We need the inner plate of a microwave furnace's door. It closes the cavity's mouth, lets the user see in, and forms one wall of the channel that traps 2.45 GHz at the door's edge.

All sizes are centred on the mouth, which is 360 x 196; depths count from the cabinet's front face.
- The plate's face stands at 0.5. A polyester film glued over it fills that gap and is the door's stop.
- Behind it lies a stainless pan with its floor at 19.5. The floor has an opening of 328 x 164, and the pan's walls are 401 x 237 inside.
- Between those walls and this part a channel 11.5 wide must stay free all round, closed by metal down to the pan's floor but for slits under 2 wide at the corners.
- The window in the outer skin is 240 x 110.

Leakage may be at most 5 mW/cm² at 50 mm from the door. Metal here may reach 90 °C by estimate. Make 200 a year.

One sheet can be screen, sealing face and channel wall together. I use 0.76 stainless 304, which welds to the pan, punched on a turret press and bent on a brake.

The plate is 378 x 214: the pan's inside less 11.5 of channel on each side. It overlaps the cavity's mouth by 9 all round, which gives the film a rim to land on. Four flanges, 19 high, reach from the plate's face to the pan's floor and make the channel's inner wall. They land outside the floor's opening, where they can be welded.

The view is through 1213 holes of 2 mm, in a field of 194 x 86 behind the window. An empty round hole passes only waves above about 175.7 / 2 = 88 GHz, so 2.45 GHz dies out in it. Rows 3.5 apart, staggered on a pitch of 4, leave about 2 of metal between neighbours in every direction. So many equal holes suit the turret's punch.

CAD program (build123d, mm):

```python
"""Door frame. Sealing plate with the viewing screen; its flanges are the choke's inner wall.
The origin is in the middle of the plate's face, 0.5 in front of the cabinet's front face; z points away from the cabinet, to the pan's floor."""

from build123d import *

T_SKIN = 0.76
CAVITY_W = 360
CAVITY_H = 196
SEAL_LAP = 9
CHOKE_DEPTH = 19
SEAL_L, SEAL_H = CAVITY_W + 2 * SEAL_LAP, CAVITY_H + 2 * SEAL_LAP
SCREEN_HOLE, SCREEN_PITCH, SCREEN_COUNT = 2, (4, 3.5), (49, 25)  # damps 2.45 GHz by 52 dB
X, Y, Z = Vector(1, 0, 0), Vector(0, 1, 0), Vector(0, 0, 1)
CUT = Mode.SUBTRACT
BASE = (Align.CENTER, Align.CENTER, Align.MIN)


def block(x0, x1, y0, y1, z0, z1, mode=Mode.ADD):
    with Locations(((x0 + x1) / 2, (y0 + y1) / 2, (z0 + z1) / 2)):
        Box(abs(x1 - x0), abs(y1 - y0), abs(z1 - z0), mode=mode)


def boss(d, length, *places, mode=Mode.ADD):
    with Locations(*(places or [(0, 0, 0)])):
        Cylinder(d / 2, length, align=BASE, mode=mode)


def drill(d, depth, *places):
    boss(d, depth, *places, mode=CUT)


def pierce(d, t, *places):
    """Holes right through a sheet."""
    drill(d, t + 2, *[Location(place) * Pos(Z=-1) for place in places])


def flange(start, end, inward, up, height, t):
    """A square bend of inside radius t and its leg. start and end lie on the outside corner; the sheet runs inward from there and the leg up."""
    start, end = Vector(start), Vector(end)
    plane = Plane(start, x_dir=inward, z_dir=inward.cross(up))
    with BuildSketch(plane) as section:
        with Locations((2 * t, 2 * t)):
            Circle(2 * t)
            Circle(t, mode=CUT)
        Rectangle(2 * t, 2 * t, align=Align.MIN, mode=Mode.INTERSECT)
        with Locations((0, 2 * t)):
            Rectangle(t, height - 2 * t, align=Align.MIN)
    extrude(section.sketch, (end - start).length, dir=(end - start).normalized())


def tray(x0, x1, y0, y1, t, west=0, east=0, south=0, north=0, relief=0.3):
    """A sheet on z = 0 with flanges of these outside heights, each ending a relief short of the corner."""
    a, b, c, d = x0 + 2 * t * bool(west), x1 - 2 * t * bool(east), y0 + 2 * t * bool(south), y1 - 2 * t * bool(north)
    block(a, b, c, d, 0, t)
    a, b, c, d = a + relief * bool(west), b - relief * bool(east), c + relief * bool(south), d - relief * bool(north)
    for height, start, end, inward in ((west, (x0, c), (x0, d), X), (east, (x1, c), (x1, d), -X), (south, (a, y0), (b, y0), Y), (north, (a, y1), (b, y1), -Y)):
        if height:
            flange(start, end, inward, Z, height, t)


def row(pitch, count):
    """Evenly pitched places about 0."""
    return [(k - (count - 1) / 2) * pitch for k in range(count)]


def field(u, v, pitch, count):
    """The middles of a staggered field of holes about (u, v); odd rows have one hole fewer."""
    return [(u + du, v + dv) for j, dv in enumerate(row(pitch[1], count[1])) for du in row(pitch[0], count[0] - j % 2)]


with BuildPart() as frame:
    tray(-SEAL_L / 2, SEAL_L / 2, -SEAL_H / 2, SEAL_H / 2, T_SKIN, *[CHOKE_DEPTH] * 4)
    pierce(SCREEN_HOLE, T_SKIN, *field(0, 0, SCREEN_PITCH, SCREEN_COUNT))

result = frame.part
```
